- Job: drives one track of a 1 kg indoor rover. Ten a year.
- Distances run outward from the gear motor's face.
- Motor shaft: 3 mm, 2.5 mm across its flat, tip at 10 mm, flat over the last 8 mm. The motor's screw heads reach 3.1 mm.
- Outer support: a ball bearing, 4 mm bore and 5 mm wide, its inner ring 6.9 mm across, in a fixed boss. Boss and inner ring both start at 31.3 mm.
- Track: centred at 18.8 mm. Pitch 15 mm, round knuckles of 6 mm, and in each link a central pocket 13 mm wide and 4 mm deep. The pins should run about 29 mm from the axis.
- Duty: 0.08 N m rated, 0.18 N m at stall, 70 rpm, about 7 N across the axis. Household dust.

A pin radius near 29 mm at 15 mm pitch means twelve teeth: 7.5 / sin 15° = 28.98 mm. The teeth are 3.7 mm high and 12 mm wide, to enter the pockets freely, with seats of 3.2 mm radius for the knuckles.

PETG is printed on the motor side. A 2 mm rim on six spokes saves material.

The shaft enters 6.2 mm. At stall its flat alone would press on the plastic with about 35 MPa on average (180 N mm / 0.75 mm over 6.9 mm²) and twice that, 70 MPa, at its edge, above PETG's yield of about 50 MPa. So an M3 set screw in a trapped steel nut also bears on the flat, reached through a hole in the rim between two spokes.

The other end takes a 4 mm steel pin, pressed 11 mm into a hole reamed to 3.97 mm. A nose 0.5 mm high meets only the bearing's inner ring and keeps the wheel off the fixed boss.

CAD program (OpenSCAD, mm):

```openscad
// Sprocket. Motor side at z = 0, 3.8 mm out from the gear motor's face; the set screw lies along +x.
//
// TRACK_X, SPROCKET_X, FRAME_X and N20_X run from the rover's middle.

$fn = 192;

PITCH = 15;
TEETH = 12;
TRACK_X = 63.5;
KNUCKLE_R = 3;
PITCH_R = PITCH / 2 / sin(180 / TEETH);
DRUM_R = PITCH_R * cos(180 / TEETH) - KNUCKLE_R;
WHEEL_W = 27;
RIM_T = 2;
SPOKE_T = 2;
SPOKES = 6;
HUB_D = 18;
TOOTH_H = 3.7;
TOOTH_W = 12;
SEAT_R = 3.2;
SPROCKET_X = 48.5;
NOSE_D = 6.5;
NOSE_H = 0.5;
SET_SCREW_Z = 3.3;
SET_NUT_R = 3.2;
STUB_D = 4;
STUB_HOLE_D = 3.97;
STUB_DEPTH = 11;
FRAME_X = 43.5;
N20_SHAFT_D = 3;
N20_SHAFT_L = 10;
N20_FLAT = 1;
N20_RECESS = 1.2;
N20_X = FRAME_X + N20_RECESS;
M3_CLEAR = 3.4;
NUT_TRAP = [2.6, 5.7];  // for an ISO 4032 M3 nut
M3_NUT_H = 2.4;
LEAD_IN = 0.4;

mid = TRACK_X - SPROCKET_X;
play = 0.15;
eps = 0.01;

module wheel_section() {
    difference() {
        circle(DRUM_R);
        circle(DRUM_R - RIM_T);
    }
    for (i = [0 : SPOKES - 1])
        rotate(180 / SPOKES + i * 360 / SPOKES)
            translate([0, -SPOKE_T / 2])
                square([DRUM_R - RIM_T / 2, SPOKE_T]);
    circle(d = HUB_D);
}

module teeth() {
    root = RIM_T / 2;  // the flanks run on into the rim
    difference() {
        rotate_extrude()
            polygon([
                [DRUM_R - root, mid - TOOTH_W / 2 - root],
                [DRUM_R + TOOTH_H, mid - TOOTH_W / 2 + TOOTH_H],
                [DRUM_R + TOOTH_H, mid + TOOTH_W / 2 - TOOTH_H],
                [DRUM_R - root, mid + TOOTH_W / 2 + root]
            ]);
        for (i = [0 : TEETH - 1])
            rotate(i * 360 / TEETH)
                translate([PITCH_R, 0, 0])
                    cylinder(h = WHEEL_W, r = SEAT_R);
    }
}

// D-bore for the N20's 3 mm shaft
module shaft_bore() {
    translate([0, 0, -eps])
        linear_extrude(N20_X + N20_SHAFT_L + 1 - SPROCKET_X + eps)
            difference() {
                circle(d = N20_SHAFT_D + play);
                translate([N20_FLAT + play / 2, -N20_SHAFT_D / 2])
                    square(N20_SHAFT_D);
            }
}

module set_screw() {
    translate([SET_NUT_R + M3_NUT_H - NUT_TRAP[0], -NUT_TRAP[1] / 2, -eps])
        cube([NUT_TRAP[0], NUT_TRAP[1], 2 * SET_SCREW_Z + eps]);
    translate([N20_FLAT, 0, SET_SCREW_Z])
        rotate([0, 90, 0])
            cylinder(h = DRUM_R, d = M3_CLEAR);
}

module stub_hole() {
    sink_r = STUB_D / 2 + LEAD_IN;
    translate([0, 0, WHEEL_W + NOSE_H]) {
        translate([0, 0, -STUB_DEPTH])
            cylinder(h = STUB_DEPTH + eps, d = STUB_HOLE_D);
        translate([0, 0, -sink_r])
            cylinder(h = sink_r + eps, r1 = 0, r2 = sink_r + eps);
    }
}

difference() {
    union() {
        teeth();
        linear_extrude(WHEEL_W) wheel_section();
        cylinder(h = WHEEL_W + NOSE_H, d = NOSE_D);
    }
    shaft_bore();
    set_screw();
    stub_hole();
}
```
